This lower half of an instrument oven's insulation, 500 a year, up to 300 °C, lies on a steel deck inside a space 161 × 135 mm and meets the upper half 26.5 mm up. From the valve's axis, x rearward and y left, the space starts at (−104.5, −86.5), and a separately heated mount at x below −60 and y above −26 must stay outside; a heated plate lies 16.5 to 26.5 mm up, and its 20 mm wide arm, centred on y = −64, leaves through the rear wall. Through the floor pass the valve's 20 mm neck with a 24 mm cross pin already fitted, a 12.8 mm trap nut at (−75, −64), 7.1 mm supports at (−56, −64), (25, −46) and (25, 13), and two thin tubes with 7.3 mm nuts, one at (−18, 31) and one with a 21 mm wide hook at (−64, −46).

The oven must keep its heat from the deck and from the mount, which has a heater of its own. Ceramic fibre board stands 300 °C and mills easily, so I cut this half from one piece, with walls and floor 10 mm thick. At 150 °C inside and 50 °C outside, the 0.013 m² of heated floor loses about 0.07 × 0.013 × 100 / 0.01 = 9 W.

The front left corner is cut away, so a full wall stands between mount and oven. 

Each opening suits what must pass it during assembly:
- The valve's hole is 28 mm, because the 24 mm pin goes down with the neck.
- The hooked tube has a slot 30 × 8 mm, so hook and nut drop through endwise.
- The trap's hole is 16 mm, 1.6 mm clear of the nut.
- The notch in the rear wall clears the plate's arm by 1 mm at the sides and below.

The part in build123d (millimetres):

```python
"""Lower insulation. The valve's axis stands at x 116, y 104, and the top of the deck lies at z 387.5."""

from build123d import *

X, Y, Z = Vector(1, 0, 0), Vector(0, 1, 0), Vector(0, 0, 1)
DOWN = (Align.CENTER, Align.CENTER, Align.MAX)
CUT = Mode.SUBTRACT


def at(x, y, z, way=Z, across=None):
    """A place whose z axis points along way, out of the work."""
    return Plane((x, y, z), x_dir=across or (Y if abs(way.X) == 1 else X), z_dir=way).location


def out(place, far, x=0, y=0):
    """The point that lies so far out of a place."""
    return (place * Pos(x, y, far)).position


def level(places, z):
    """The places straight above or below these, at a height."""
    return [at(p.position.X, p.position.Y, z) for p in places]


DEPTH = 410
T = 1.5
FOOT_H = 8
WAIST = 389
FLOOR, DECK = FOOT_H + T, WAIST - T
BACK = DEPTH - 2 * T
WALL_Y = 86
UNION_Y = 201.5
UNION_IN = 14
VENT_UNION, PURGE_UNION, DRAIN_UNION = (at(T, UNION_Y, z, -X) for z in (373.5, 354.5, 323))
GAUGE_STEM = 42
GAUGES = [at(T, 194, z, -X, -Y) for z in (231, 161)]
TUBE_D = 1.59
PORT_FLOOR = 11.5
MOUNT_X, MOUNT_Y, OVEN_Z = -16, 98, 414
MOUNT = Pos(MOUNT_X, MOUNT_Y, OVEN_Z)
MOUNT_TAIL = 56
MOUNT_W = 32
MOUNT_H = 13
MOUNT_PORTS = [at(MOUNT_TAIL, 0, MOUNT_H / 2, X), at(42, MOUNT_W / 2, MOUNT_H / 2, Y)]  # to the valve, dry purge
PLATE_T, OVEN_X, OVEN_Y, OVEN_TOP, LAGGING = 10, (12, 172), (18, 152), 465, 10
OVEN_BAY = (56, 78)  # the corner of the lagging that is cut away round the mount
PLATE_X = (92, 148)
WING_Y = (30, 50)
OVEN_POSTS = [at(x, y, OVEN_Z) for x, y in ((60, 40), (141, 58), (141, 117))]
VALVE = Pos(116, 104, OVEN_Z)
BODY_H = 8
STATOR_AF = 36
STATOR_H = 12
STATOR = VALVE * Pos(0, 0, BODY_H)
STATOR_PORTS = [Rot(0, 0, 180 + 60 * k) * at(STATOR_AF / 2, 0, STATOR_H / 2, X) for k in range(6)]
TRAP_X = 41
TRAP_Y = 40
TRAP_L = 305
KEY_H = 3
FITTING_TOP = 18
FITTING_SEAT = -13
TOP_FITTING = at(TRAP_X, TRAP_Y, OVEN_Z - PLATE_T + KEY_H)
TRAP = TOP_FITTING * Pos(0, 0, FITTING_SEAT - TRAP_L)
FOOT_FITTING = TRAP * at(0, 0, FITTING_SEAT, -Z)
RETURN_AT = (52, 58)
RETURN_SLOT = (RETURN_AT[0] - 26, RETURN_AT[0] + 4), (RETURN_AT[1] - 4, RETURN_AT[1] + 4)  # the bent tube drops through it
LOOP_PITCH = 14
LOOP_L = 52
LOOP_GROOVE = (2, 1.5)
BLOCK_L = 80
BLOCK_T = 4
LOOP = at(OVEN_X[1] + 0.5 + BLOCK_L / 2, 112, OVEN_Z + BLOCK_T)  # against the oven's wall, so that no length of the loop lies cold
LOOP_LEGS = [LOOP_PITCH * k for k in (-1.5, -0.5, 0.5, 1.5)]
LOOP_TURNS = [((-1) ** k * LOOP_L / 2, y) for k in range(3) for y in LOOP_LEGS[k:k + 2]]
LOOP_PLATE = LOOP * Pos(0, 0, TUBE_D - LOOP_GROOVE[1])
GAS_UNION, WASTE_UNION, CARRIER_UNION = (at(BACK + T, 125, z, X) for z in (45, 85, 444))
REGULATOR, CONTROLLER = (at(BACK, 185, z, X) for z in (150, 90))
UNIT_L = 45
UNIT_PORTS = [at(x, y, -UNIT_L, -Z) for x, y in ((0, 9), (0, -9), (9, 0))]  # in, out, gauge
FILTER_D = 20
FILTER_L = 130
CLIP_T = 1
FILTER = at(200, 160, FLOOR + CLIP_T + FILTER_D / 2, X)
BAR_L, BAR_W, BAR_H, SEAT_Y = 126, 40, 20, 5
MANIFOLD = at(BACK - 2 - BAR_L, WALL_Y + BAR_H, 240, Y)
STATIONS = [18 + 20 * k for k in range(4)]  # purge, dry purge, drain and vent valves
NEEDLE_SEAT = 38
BAR_INLET = at(0, SEAT_Y, -BAR_H / 2, -X)
BAR_UPPER = [at(x, -BAR_W / 2, -BAR_H / 2, -Y) for x in STATIONS]
BAR_LOWER = [at(x, BAR_W / 2, -BAR_H / 2, Y) for x in (*STATIONS[2:], BAR_L - NEEDLE_SEAT + 2, STATIONS[0])]  # waste, gauge, vent, relief
LINE_D = 13
LINE_START = at(OVEN_X[1] - 8, 66, OVEN_Z + LINE_D / 2, -X)  # held between the halves of the lagging
UNIONS = [VENT_UNION, PURGE_UNION, DRAIN_UNION, GAS_UNION, WASTE_UNION, CARRIER_UNION]


def route(start, end, *moves):
    """A tube from port to port. Each move names the coordinates that change up to the next bend."""
    points = [out(start, -PORT_FLOOR)]
    for move in moves:
        points.append(move if isinstance(move, Vector) else Vector([move.get(k, v) for k, v in zip("xyz", points[-1])]))
    return start, end, [*points, out(end, -PORT_FLOOR)]


def plumbing():
    """Purge joins valve ports 1-2, 3-4 and 5-6; desorb joins 2-3, 4-5 and 6-1"""
    vent, purge, drain, gas, waste, carrier = (p * at(0, 0, -UNION_IN, -Z) for p in UNIONS)
    trap_gauge, system_gauge = (p * at(0, 0, -GAUGE_STEM, -Z) for p in GAUGES)
    v1, v2, v3, v4, v5, v6 = (STATOR * p for p in STATOR_PORTS)
    feed, to_purge, to_dry, from_drain, from_valve, to_waste, to_gauge, to_vent, _ = (MANIFOLD * p for p in (BAR_INLET, *BAR_UPPER, *BAR_LOWER))
    reg_in, reg_out, reg_gauge, flow_in, flow_out, _ = (unit * p for unit in (REGULATOR, CONTROLLER) for p in UNIT_PORTS)
    sample, dry = (MOUNT * p for p in MOUNT_PORTS)
    head, foot = (p * Pos(0, 0, FITTING_TOP) for p in (TOP_FITTING, FOOT_FITTING))
    dirty, clean = FILTER * Pos(0, 0, FILTER_L), FILTER * at(0, 0, 0, -Z)
    near, far, high, higher = 18, 24, OVEN_Z + 28, OVEN_Z + 36

    def like(port, axes):
        return {k: v for k, v in zip("xyz", port.position) if k in axes}

    loop = [out(LOOP_PLATE, -TUBE_D / 2, x, y) for x, y in LOOP_TURNS]
    return {
        "Waste tube": route(to_waste, waste, like(waste, "z"), like(waste, "y")),
        "Supply tube": route(gas, dirty, out(gas, far), like(dirty, "yz")),
        "Filter tube": route(clean, reg_in, out(clean, far), like(reg_in, "yz")),
        "Regulator tube": route(reg_out, flow_in, out(reg_out, far), like(flow_in, "z")),
        "System gauge tube": route(reg_gauge, system_gauge, {"x": 90}, out(system_gauge, far)),
        "Feed tube": route(flow_out, feed, {"x": 250}, like(feed, "yz")),
        "Purge tube": route(to_purge, purge, like(purge, "z"), like(purge, "y")),
        "Dry purge tube": route(dry, to_dry, {"y": 148}, {"x": 40}, {"z": 366}, like(to_dry, "x"), like(to_dry, "y")),
        "Sample tube": route(sample, v1, out(sample, 30), {"z": 403}, {"x": out(v1, 16).X, "y": v1.position.Y}, like(v1, "z")),
        "Moisture loop": route(v2, head, out(v2, 16), {"z": high}, {"x": 146, "y": loop[0].Y}, {"z": loop[0].Z}, *loop, {"x": 155}, {"z": high},
                               like(head, "y"), like(head, "x")),
        "Return tube": route(v5, foot, out(v5, near), {"z": higher}, {"x": 74}, {"y": RETURN_AT[1]}, {"x": RETURN_AT[0]},  # slack, for the foot to drop
                             {"z": out(foot, far).Z}, like(foot, "xy")),
        "Exhaust tube": route(v6, from_valve, out(v6, near), {"z": 376}, like(from_valve, "x"), like(from_valve, "y")),
        "Trap gauge tube": route(to_gauge, trap_gauge, out(to_gauge, far), like(trap_gauge, "y"), {"x": 90}, like(trap_gauge, "z")),
        "Vent tube": route(to_vent, vent, out(to_vent, far), like(vent, "y"), like(vent, "z")),
        "Carrier tube": route(v4, carrier, {"x": 262}, {"y": 20, **like(carrier, "z")}, {"x": 365}, like(carrier, "y")),  # its bow springs into the ports
        "Transfer tube": route(v3, LINE_START, out(v3, 16), out(LINE_START, 16)),
        "Drain tube": route(from_drain, drain, like(drain, "z"), like(drain, "y")),
    }


TUBES = plumbing()
RISERS = {name: at(a.X, a.Y, DECK) for name, (*_, path) in TUBES.items() for a, b in zip(path, path[1:]) if (a.Z - DECK) * (b.Z - DECK) < 0}
RISER_HOLE = 12
OVEN_HOLES = [([RISERS["Exhaust tube"]], RISER_HOLE), ([TOP_FITTING], 16), ([VALVE], 28)]


def block(xs, ys, zs, mode=Mode.ADD):
    with Locations((min(xs), min(ys), min(zs))):
        Box(*(abs(b - a) for a, b in (xs, ys, zs)), align=Align.MIN, mode=mode)


def holes(places, d, depth=T):
    with Locations(*places):
        Cylinder(d / 2, depth, align=DOWN, mode=CUT)


def rounded(xs, ys, zs, radius):
    with BuildPart() as part:
        block(xs, ys, zs)
        fillet(part.edges().filter_by(Axis.Z), radius)
    return part.part


ROOM_X, ROOM_Y, ROOM_Z = [(a + LAGGING, b - LAGGING) for a, b in (OVEN_X, OVEN_Y, (DECK, OVEN_TOP))]
OVEN_ROOMS = {"valve room": ((OVEN_BAY[0] + LAGGING, ROOM_X[1]), ROOM_Y, ROOM_Z),
              "room of the trap's head": ((ROOM_X[0], PLATE_X[0]), (ROOM_Y[0], OVEN_BAY[1] - LAGGING), ROOM_Z),
              "bay of the mount": ((0, OVEN_BAY[0]), (OVEN_BAY[1], OVEN_Y[1] + LAGGING), (DECK - 0.3, ROOM_Z[1]))}
ROOM_R, TRAY_HOLES = 9, [*OVEN_HOLES, (OVEN_POSTS, 8)]
REAR_LAGGING = (PLATE_X[1], OVEN_X[1] + 8)
TRAY_NOTCH = REAR_LAGGING, (WING_Y[0] - 1, WING_Y[1] + 1), (OVEN_Z, OVEN_Z - PLATE_T - 1)

with BuildPart() as lagging:
    block(OVEN_X, OVEN_Y, (DECK, OVEN_Z))
    add([rounded(*room, ROOM_R) for room in OVEN_ROOMS.values()], mode=CUT)
    add(rounded(*RETURN_SLOT, (DECK, ROOM_Z[0]), 3.9), mode=CUT)
    block(*TRAY_NOTCH, CUT)
    for places, d in TRAY_HOLES:
        holes(level(places, ROOM_Z[0]), d, LAGGING)

result = lagging.part
```
